- Keeps two ball bearings and their spacers in the housing of a small upright spindle, from below.
- Datum: the spindle's axis and the housing's lower face.
- Housing: 44 mm wide, reaching 22 mm in front of the axis. Bearing bore 26 mm. M3 threads, 8 mm deep, at ±16 mm in both directions.
- Lower bearing 6000: flush with the face, outer ring 26 mm, inner ring 15.1 mm outside.
- Spindle: its 18 mm head turns up to 2 mm below the face. A part on the head sweeps a 13.2 mm radius from 7 mm below the face downward.
- Load: the spindle's weight and a hand pull of about 50 N. Working thrust is upward and does not reach the cover.
- Cutting oil and glass dust; 80 a year.

With only a hand pull to resist, a flat plate is enough. It is laser-cut from 3.04 mm aluminium 6061 and tumbled to take off the burr. The bare alloy stands oil and damp. Turning a stepped cover would gain nothing, since the bearing is already flush with the housing.

The 22 mm hole decides how it works. It laps the bearing's outer ring by 2 mm all round and stays well clear of the inner ring. It also passes the 18 mm spindle head, which turns 1 mm inside the plate with 2 mm to spare. That 2 mm gap doesn't keep glass dust or oil out, and a plain 6000 is open. The spindle's designer is therefore asked to make the lower bearing a sealed 6000-2RS. It measures 10 x 26 x 8 mm like the open one, so the cover fits it as it is.

The outline is 44 mm square, flush with the housing's sides and front, with 4 mm corners. Four 3.4 mm holes take M3 x 10 screws, which reach 7 mm into the threads. The plate ends 4 mm above the turning part, and the screw heads sit outside its sweep.

CAD program (CadQuery, mm):

```python
"""Bearing cover. The origin lies on the spindle's axis, with z up; the underside is on z = 0, and the top, at z = 3.04, bears on the housing's lower face."""

import cadquery as cq

HOUSING_W = 44
HOUSING_LIP_D = 22
COVER_SCREWS = 16
COVER_T = 3.04

result = (
    cq.Workplane("XY")
    .box(HOUSING_W, HOUSING_W, COVER_T, centered=(True, True, False))
    .edges("|Z")
    .fillet(4)
    .faces(">Z")
    .workplane(origin=(0, 0, COVER_T))
    .hole(HOUSING_LIP_D)
    .faces(">Z")
    .workplane(origin=(0, 0, COVER_T))
    .rarray(2 * COVER_SCREWS, 2 * COVER_SCREWS, 2, 2)
    .hole(3.4)
)
```
